In a robot vacuum the dirty air passes from a floating brush deck to a fixed wall in front of the dust bin, and a flexible duct must join them. The deck's outlet is a spigot of 50 x 18 mm with 8.5 mm corners and a 0.9 mm lip near its end; that end is the datum. The wall's rear face, to which the duct is glued, lies 13.9 mm behind it, and the opening in the wall is a slot 56 mm wide, open at the top, with its sill 11.4 mm below the spigot's middle. A foam ring between the duct and the bin presses on the duct from behind. The deck swings about an axis 71 mm ahead of the datum and 11 mm below the spigot's middle, up by 6.5 degrees and down by 2. The duct must not hold the deck up or collapse under 2,600 Pa. One per robot, 60,000 a year.

The spigot's end rises by 71 x sin 6.5° = 8 mm, with only 14 mm of length to take it up. A plain sleeve would stretch and carry the deck, so this is a bellows of soft EPDM, 30 Shore A.

Three folds, 4.3 mm high at 5 mm pitch and 0.8 mm thick, let it shear and tilt easily. They also stand round the flat sides like hoops. Suction puts 0.0026 x 50 x 5 = 0.65 N on one fold's long side, or 0.013 N/mm. That is too much for rubber of about 1.1 MPa alone: with a fold's section of 21 mm⁴, the 33 mm flat between the corners sags by 5 x 0.013 x 33⁴ / (384 x 1.1 x 21) = 8.7 mm, and top and bottom all but close the 18 mm duct. So each fold holds a closed ring of 1 mm stainless wire inside its crest, 57 x 25 mm outside with 12 mm corners. It is some 400 times as stiff as the rubber, so by the same sum the flat sags by 8.7 / 400 = 0.02 mm and the duct stays open. The rings are slipped in from the rear, where the bore stretches by a fifth to let them pass.

The cuff is moulded 0.25 mm smaller all round than the spigot and about 1.5 mm thick, so it grips by its own stretch. The lip sits inside the first fold and keeps it from slipping off. At the other end a flat flange, 5 mm wide, is glued to the wall at its sides and foot. Its top run crosses the open slot with no wall behind it for 56 mm, where rubber alone yields to the foam ring and leaks. So the flange is only 0.8 mm thick, and a frame of 0.5 mm stainless sheet, 60 x 28 mm with 13.5 mm corners and an opening of 50 x 18 mm with 8.5 mm corners, is glued to its rear once the rings are in. Soft foam presses with some 5 kPa, or 0.025 N/mm on a run 5 mm wide, and the frame sags by at most 5 x 0.025 x 56⁴ / (384 x 200,000 x 0.052) = 0.3 mm. The foam is squeezed by 1 mm there, so it still seals. The rubber is soft enough to be stripped off a one-piece core.

The model, in build123d:

```python
"""Throat. A bellows of soft rubber, 30 Shore A. Its cuff is stretched over the deck's spigot.
This is the rubber alone: a ring of 1 mm wire goes into each fold's crest, and a steel frame onto the flange's rear.

The datum, the spigot's end, lies at y = 39 with its middle at z = 29; y runs to the rear and z up."""

from build123d import *

THROAT_HALF = 25.0
THROAT_Z0 = 20.0
THROAT_Z1 = 38.0
THROAT_Y = 54.2
CUFF_Y = 34.6
FOLDS = 3
FOLD_PITCH = 5.0
FOLD_H = 4.3
FOLD_T = 0.8
BIN_Y = 56.0
FRAME_T = 0.5  # the steel frame between the flange and the foam ring, which starts at THROAT_Y


def rect(x0, x1, y0, y1, r=0.0):
    with BuildSketch() as outline:
        with Locations(((x0 + x1) / 2, (y0 + y1) / 2)):
            RectangleRounded(abs(x1 - x0), abs(y1 - y0), r) if r else Rectangle(abs(x1 - x0), abs(y1 - y0))
    return outline.sketch


def poly(corners, r=0.0):
    turning = sum(a[0] * b[1] - a[1] * b[0] for a, b in zip(corners, [*corners[1:], corners[0]]))
    with BuildSketch() as outline:
        Polygon(*(corners if turning > 0 else corners[::-1]), align=None)
        if r:
            fillet(outline.vertices(), r)
    return outline.sketch


def throat_section(by=0.0):
    return rect(-THROAT_HALF - by, THROAT_HALF + by, THROAT_Z0 - by, THROAT_Z1 + by, 8.5 + by)


bore, neck, folds = -0.25, FOLD_T - 0.25, [CUFF_Y + 1.6 + k * FOLD_PITCH for k in range(FOLDS)]
outside = [(y + dy, r) for y in folds for dy, r in ((0, neck), (0.4, FOLD_H), (3.4, FOLD_H), (3.8, neck))]
inside = [(y + dy, r) for y in folds for dy, r in ((0.8, bore), (1.2, FOLD_H - FOLD_T), (2.6, FOLD_H - FOLD_T), (3, bore))]
cuff, flange = [(CUFF_Y, bore), (CUFF_Y, 1.3), (folds[0] + 0.08, 1.3)], [(BIN_Y - 3.1, neck), (BIN_Y - 3.1, 5), (THROAT_Y - FRAME_T, 5), (THROAT_Y - FRAME_T, bore)]
profile = poly([(y, THROAT_Z1 + r) for y, r in (*cuff, *outside[1:], *flange, *inside[::-1])])
with BuildPart() as throat:
    sweep(Plane.YZ.location * profile, path=(Pos(0, CUFF_Y) * Plane.XZ.location * throat_section()).wire())

result = throat.part
```
